Thin plastic covers round a mist cannon's nose survive the heat only if they are kept wet. This part feeds one cooling nozzle, and the nozzle in turn holds the cover.

- It stands on a stainless cone, outside radius about 250 mm. The cover's inside, radius about 327 mm, is parallel to it and 77.4 mm away.
- The nozzle has a G1/4 thread 19 mm long. A bush under it keeps its shoulder 8.7 mm above this part.
- The cover's hole is 23 mm wide and may shift 3 mm any way. The cover must not slip over the part.
- Water arrives from the side through a 12 mm hose with an M10 stud: 4 l/min at up to 16 bar.
- The hose needs room for its fitting between cone and cover.
- 120 a year.

Post and water pipe can be one piece: a solid 304 bar, drilled only where water runs. It is sawn square to 77 mm. The 0.4 mm left under the cover is what its curve takes across a flat top this wide.

The bar is 32 mm thick. With the 23 mm hole shifted by 3 mm, 1.5 mm still laps under the cover.

From the top, a G1/4 thread goes 16 mm deep. The nozzle uses 10.3 mm of it. A 6.5 mm bore continues to 48 mm and meets the M10 side port at 40 mm. That height is near the middle of the gap, so the hose's fitting clears both cone and cover.

The lowest 29 mm stay solid. The foot can be welded to the cone without any risk of a leak into the bore. All holes are drilled and tapped in one jig.

The model, in build123d:

```python
"""Spray post. Its top, under the cover, lies at z = 0; its foot stands on the cone at z = -77."""

from build123d import *

X = Vector(1, 0, 0)
Y = Vector(0, 1, 0)
G1_4 = 13.16
NOZZLE_BUSH = (13.5, 17, 32, 6.7)
SPRAY_POST_D, SPRAY_PORT, SPRAY_TAP_L, SPRAY_BORE = NOZZLE_BUSH[2], 40, 16, (6.5, 48)  # the post is hollow and feeds the nozzle that holds and wets the cover


def seat(at, way, x_dir=None):
    """A place whose z points along way."""
    way = Vector(way)
    return Plane(Vector(at), x_dir=x_dir or (X if abs(way.X) < 1e-6 else Y if abs(way.Y) < 1e-6 else None), z_dir=way).location


def boss(d, start, end, mode=Mode.ADD):
    way = Vector(end) - Vector(start)
    add(Solid.make_cylinder(d / 2, way.length, Plane(Vector(start), z_dir=way)), mode=mode)


def drill(d, places, depth=60):
    """Holes from these places along their -z."""
    with Locations(*places):
        Cylinder(d / 2, depth, align=(Align.CENTER, Align.CENTER, Align.MAX), mode=Mode.SUBTRACT)


SPRAY_POST_L = 77

with BuildPart() as post:
    boss(SPRAY_POST_D, (0, 0, 0), (0, 0, -SPRAY_POST_L))
    drill(G1_4, [Pos()], SPRAY_TAP_L)
    drill(SPRAY_BORE[0], [Pos()], SPRAY_BORE[1])
    drill(10, [seat((SPRAY_POST_D / 2, 0, -SPRAY_PORT), X)], SPRAY_POST_D / 2)  # for the hose's stud

result = post.part
```
